- Job: close the open side of a robot arm's elbow against dust and splashes, and give people a smooth surface.
- Datum: the elbow's flat seat, z = 0, positive outward.
- The seat's edge is a rounded square about 110 mm across its flats. A 1.5 mm foam gasket lies on it and should be squeezed to 1 mm.
- Four M3 threads on a 72 mm circle, at the corners, each in a spot face 10.2 mm wide with its floor at z = −1.
- Pan-head M3 screws, heads 5.6 × 2.4 mm, must not show. A stock adhesive disc covers them: a rounded square 74.6 mm across its flats, 1 mm thick.
- Loads: knocks and a leaning hand. It comes off for service.
- Indoors, 0 to 40 °C. 600 a year.

I mould it in ABS with a 2.3 mm wall, which gives a clean visible skin straight from the tool.

Four bosses reach down to z = −1 and stand on the metal, while the rim stops at z = +1. The screws therefore clamp plastic on metal, and the gasket is always squeezed to 1 mm however hard they are tightened. The 9.8 mm feet fit the 10.2 mm spot faces and place the cover.

The outside rises to a round crest at 9.5 mm with a dish inside it, its floor at 3.5 mm. Each screw head sinks into a 2.5 mm pocket, with 2 mm of boss under it, so the disc lies flat over all four. The pockets reach 39 mm from the centre. A round dish as wide as the disc's flats would end inside them; the rounded square covers them at its corners.

CAD program (CadQuery, mm):

```python
"""Elbow cover. Here z = 0 lies on the forearm's axis, so the elbow's seat, the brief's z = 0, is at z = 56."""

import math
import cadquery as cq

CLEAR = {2: 2.4, 2.5: 2.9, 3: 3.4, 4: 4.5, 6: 6.6, 8: 9}
PAN_HEAD = {3: (5.6, 2.4)}
HEAD_ROOM = 2.5
GASKET_SEAT = 1
BOSS = 10
POST_D, POST_R = 3, 36
POST_COUNT = 4
POST_START = 45
ELBOW_HALF, ELBOW_FULLNESS = 55, 2.8
ELBOW_FACE, ELBOW_SPOT = 56, 1
ELBOW_CROWN = (65.5, 42, 59.5, 37.6, 3, 25)
COVER_RIM, COVER_WALL = ELBOW_FACE + GASKET_SEAT, 2.3

TURNS = [math.radians(angle) for angle in range(-90, 270, 15)]


def turned(profile):
    return cq.Workplane("XZ").polyline(profile).close().revolve(360, (0, 0, 0), (0, 1, 0))


def at_posts(tool):
    posts = cq.Workplane("XY").polarArray(POST_R, POST_START, 360, POST_COUNT)
    return posts.eachpoint(lambda loc: tool.val().moved(loc))


def reach(half, fullness, turn):
    """The radius of a rounded square in one direction."""
    return half / (abs(math.cos(turn)) ** fullness + abs(math.sin(turn)) ** fullness) ** (1 / fullness)


def outline(z, half, fullness):
    points = []
    for t in TURNS:
        r = reach(half, fullness, t)
        points.append(cq.Vector(r * math.cos(t), r * math.sin(t), z))
    edge = cq.Edge.makeSpline(points, periodic=True, parameters=list(range(len(points) + 1)))
    return cq.Wire.assembleEdges([edge])


def lofted(*runs):
    """A solid whose skin is lofted through each run of closed curves in turn, with a crease where two runs meet."""
    runs = [[outline(*row) for row in rows] for rows in runs]
    faces = [cq.Face.makeFromWires(runs[0][0]), cq.Face.makeFromWires(runs[-1][-1])]
    for run in runs:
        loft = cq.Solid.makeLoft(run, len(run) == 2)
        faces += [face for face in loft.Faces() if face.geomType() != "PLANE"]
    return cq.Solid.makeSolid(cq.Shell.makeShell(faces)).fix()


def inset(rows, wall):
    return [(z, half - wall, fullness) for z, half, fullness in rows]


def crowned(rows, crown, wall=0):
    """A body through rows, closed by a round crest with a dish inside it; with wall, the room under it."""
    crest, crest_half, floor, floor_half, dish_fullness, start = crown
    rows = inset(rows[:-1], wall) + [(rows[-1][0] - 0.4 * wall, rows[-1][1] - wall, rows[-1][2])]
    (edge, edge_half, fullness), first = rows[-1], math.radians(start)
    rise, dish = [], []
    for u in (k / 4 for k in range(5)):
        a, b = first + u * (math.pi / 2 - first), u * math.radians(70)
        rise.append((edge + (crest - wall - edge) * (math.sin(a) - math.sin(first)) / (1 - math.sin(first)),
                     crest_half + (edge_half - crest_half) * math.cos(a) / math.cos(first), fullness + u * (dish_fullness - fullness)))
        dish.append((crest - wall - (crest - floor) * (1 - math.cos(b)) / (1 - math.cos(math.radians(70))),
                     crest_half - (crest_half - floor_half - 0.8 * wall) * math.sin(b) / math.sin(math.radians(70)), dish_fullness))
    return lofted(rows, rise, dish)


def boss(foot, top):
    """A screw boss."""
    hole, r = CLEAR[POST_D] / 2, BOSS / 2
    return turned([(hole, foot), (r - 0.1, foot), (r + 0.02 * (top - foot), top), (hole - 0.02 * (top - foot), top)])


def head_pocket(floor):
    r = PAN_HEAD[POST_D][0] / 2 + 0.3
    return turned([(0, floor - HEAD_ROOM), (r, floor - HEAD_ROOM), (r + 0.1, floor + 0.1), (0, floor + 0.1)])


def elbow_cover_skin(wall=0):
    edge = (COVER_RIM + 1.5, ELBOW_HALF, ELBOW_FULLNESS)
    return crowned([(COVER_RIM - 4, edge[1] + 0.4, edge[2]), edge], ELBOW_CROWN, wall)


floor = ELBOW_CROWN[2]
cover = (
    cq.Workplane("XY", origin=(0, 0, COVER_RIM))
    .box(150, 150, 20, centered=(True, True, False))
    .intersect(elbow_cover_skin())
    .cut(elbow_cover_skin(COVER_WALL))
    .union(at_posts(boss(ELBOW_FACE - ELBOW_SPOT, floor - 1)))
    .cut(at_posts(head_pocket(floor)))
)

result = cover
```
